Needed: the top of a saw's battery, with its two terminals. The datum is the case's rim, on the axis, and heights are upwards.

- Case: 50 mm outside, 46.8 mm bore, with a fin 2.4 mm wide that reaches 26.8 mm from the axis along +y. The fin leads the battery into a keyway, by feel.
- Cells: a pack of four on the axis, 44.4 mm across its rounded corners, with its top at -0.8.
- Saw: a flat stop at 1.6 mm, with a socket 22.8 mm across up to 9.6. Spring contacts meet the terminals at 7.1, at x = 5.5 and y = ±4. Two screw heads hang down to 6.8 at x = -6. A rib along y = 0 hangs down to 8.4.
- Terminals: rivets with a 5 x 1.5 mm head and a 2.5 mm shank, with leads welded on inside.

The pack gives up to 15 A, and must not short when it is laid face down on a metal tray. It is never steamed. It must be flame retardant; 2,000 a year.

The lid is moulded in flame-retardant polycarbonate, with 1.6 mm walls. Its flat rim is the stop against the saw. A lip 1.2 mm deep centres it in the case for gluing.

The terminals must stand 5.5 mm above that stop. A hollow tower, 22 mm across and 4 mm high, lifts the rivets, whose heads add 1.5 mm. It clears the hanging screw heads by 1.2 mm, and its hollow gives the welded leads room above the cells.

A guard rib stands between the rivets, 1.6 mm thick and 2.3 high. It rises 0.8 mm above their heads, so a flat tray touches the guard first and can't bridge them. In the saw it stays 0.5 mm below the socket's rib.

The lid also carries the top of the fin. There the sides slope in by 25 degrees, which narrows the fin from 2.4 to about 0.9 mm and lets it find the keyway.

The model, in FreeCAD:

```python
"""Battery lid. z = 0 is its underside, on the rim of the case."""

import math
import FreeCAD as App
import Part
from FreeCAD import Vector

CONTACT_Y = 4
BATTERY_D = 50
WALL = 1.6
TOWER_D = 22
TOWER_H = 4
TERMINAL_X = 5.5
RIVET_D = 2.6
FIN_W = 2.4
FIN_TIP = 26.8
GUARD = (7.5, 1.6, 2.3)
MOULD_DRAFT, INSIDE_R = 1, 0.6


def drafted(d, start, end, radius):
    """A moulded round, d across at its start, narrower and rounded at its end."""
    end_r = d / 2 - (end - start) * math.tan(math.radians(MOULD_DRAFT))
    cone = Part.makeCone(d / 2, end_r, end - start, Vector(0, 0, start))
    end_edges = [e for e in cone.Edges if e.BoundBox.ZMin > (start + end) / 2]
    return cone.makeFillet(radius, end_edges)


def tapered_block(length, width, height, taper):
    """A block centred on the z axis, its four sides leaning in by taper degrees."""
    x, y = length / 2, width / 2
    inset = height * math.tan(math.radians(taper))
    wedge = Part.makeWedge(
        -x, 0, -y, -y + inset, -x + inset,
        x, height, y, y - inset, x - inset,
    )
    # a wedge narrows along y, so stand it up
    return wedge.rotated(Vector(0, 0, 0), Vector(1, 0, 0), 90)


lid = Part.makeCylinder(BATTERY_D / 2, WALL)

# lip in the case
lip = Part.makeCylinder((BATTERY_D - 2 * WALL - 0.2) / 2, 1.2, Vector(0, 0, -1.2)).cut(
    Part.makeCylinder((BATTERY_D - 2 * WALL - 2) / 2, 1.2, Vector(0, 0, -1.2))
)

# terminal tower
tower = drafted(TOWER_D, WALL, WALL + TOWER_H, INSIDE_R)

# pointed end of the case's fin
fin = tapered_block(FIN_W, FIN_TIP, WALL, 25).translated(Vector(0, FIN_TIP / 2, 0))

# a guard stands over the terminals, so that a tray can't short them
guard = tapered_block(*GUARD, MOULD_DRAFT).translated(Vector(TERMINAL_X, 0, WALL + TOWER_H))

hollow = drafted(TOWER_D - 2 * WALL, 0, TOWER_H, INSIDE_R)
rivet_holes = [
    Part.makeCylinder(RIVET_D / 2, WALL + TOWER_H + 1, Vector(TERMINAL_X, y, 0))
    for y in (-CONTACT_Y, CONTACT_Y)
]

result = lid.fuse(lip).fuse(tower).fuse(fin).fuse(guard).removeSplitter()
result = result.cut(hollow).cut(rivet_holes).removeSplitter()
Part.show(result)
```
